- Sits between a camera housing's front ring and its glass window, and keeps the glass on its seat when the vehicle is at the surface.
- Window: 62 mm across, flat.
- Front ring: 52 mm opening, recess of 62.2 mm bore. Screwed home, it leaves 0.8 mm to the glass.
- Another seal, round the glass's rim, keeps the water out. At depth the sea presses the glass away from this part.
- It must not show in the 52 mm opening.
- Sea water; 60 a year.

This ring only has to push gently and keep glass off metal; it isn't the water seal. A soft flat washer is enough, cut by laser from 1 mm nitrile sheet. At 60 a year that saves making a cutting die.

The 0.8 mm gap squeezes the sheet by 20 %, which holds the glass without straining it and takes up small errors in its thickness.

The outside is 62 mm, so the recess centres it. The inside is 54 mm, set back 1 mm from the opening all round. Rubber keeps its volume: a 4 mm wide band squeezed from 1 to 0.8 mm spreads to about 5 mm. The set-back takes up that spread, so the rubber stays out of the picture.

The part in CadQuery (millimetres):

```python
"""Pod gasket."""

import cadquery as cq

gasket_t = 1
bezel_opening = 52
pod_window = (62, 12)

bore = bezel_opening + 2
outside = pod_window[0]

result = (
    cq.Workplane("XY")
    .circle(outside / 2)
    .circle(bore / 2)
    .extrude(gasket_t)
)
```
